The laser cutter stands on four short legs that can be taken off for transport. This part joins a leg to the frame.

Above it is a flat steel pad, 110 mm wide, with four M8 threads on a 76 mm square around the leg's axis. The pad's face must bear flat on the part. Below it is the leg, a round steel bar of 40 mm diameter. Its upper end has a spigot, 24.7 mm in diameter and 5 mm long, which should centre it. The M8 screws go in from below, beside the leg.

Each leg holds a swivel castor whose wheel touches the floor 25 mm off the leg's axis. At worst the loaded machine rocks onto two diagonal castors, which puts 2,280 N on one leg.

Workshop floor, with dust and some damp. Yearly need: 1,200.

A square plate with a hole in the middle is enough: the upward load goes straight from the leg through the plate into the pad. The castor's offset bends it, with 2,280 x 25 = 57,000 N mm.

The plate is S235, 100 x 100 x 6 mm, laser-cut. If two screws on one side took all of this tipping, they would pull with 57,000 / 76 = 750 N. They act 18 mm outside the leg's edge, so the plate sees 750 x 18 / 600 mm³ = 23 MPa.

The 25 mm centre hole takes the leg's spigot with 0.3 mm of play and holds it central for welding. As the spigot is 5 mm long, it ends 1 mm below the upper face, and the pad still bears flat.

Four 9 mm holes on the 76 mm square clear the M8 screws and leave room for a key beside the leg. The corners are rounded to 10 mm. Plate and leg are powder-coated together after welding.

The model, in FreeCAD:

```python
"""Leg flange."""

import FreeCAD as App
import Part
from FreeCAD import Vector

SIDES = (-1, 1)
LEG_FLANGE, LEG_FLANGE_T, LEG_HOLES = 100, 6, 76
LEG_SPIGOT = (25, 5)


def grid(across, along, at=(0, 0)):
    """The four corners of a hole pattern."""
    return [(at[0] + i * across / 2, at[1] + j * along / 2) for i in SIDES for j in SIDES]


def make_leg_flange():
    plate = Part.makeBox(LEG_FLANGE, LEG_FLANGE, LEG_FLANGE_T, Vector(-LEG_FLANGE / 2, -LEG_FLANGE / 2, 0))
    corners = [e for e in plate.Edges if e.BoundBox.ZLength > LEG_FLANGE_T / 2]
    plate = plate.makeFillet(10, corners)
    holes = [Part.makeCylinder(LEG_SPIGOT[0] / 2, LEG_FLANGE_T)]
    holes += [Part.makeCylinder(9 / 2, LEG_FLANGE_T, Vector(x, y, 0)) for x, y in grid(LEG_HOLES, LEG_HOLES)]
    return plate.cut(holes)


result = make_leg_flange()
Part.show(result)
```
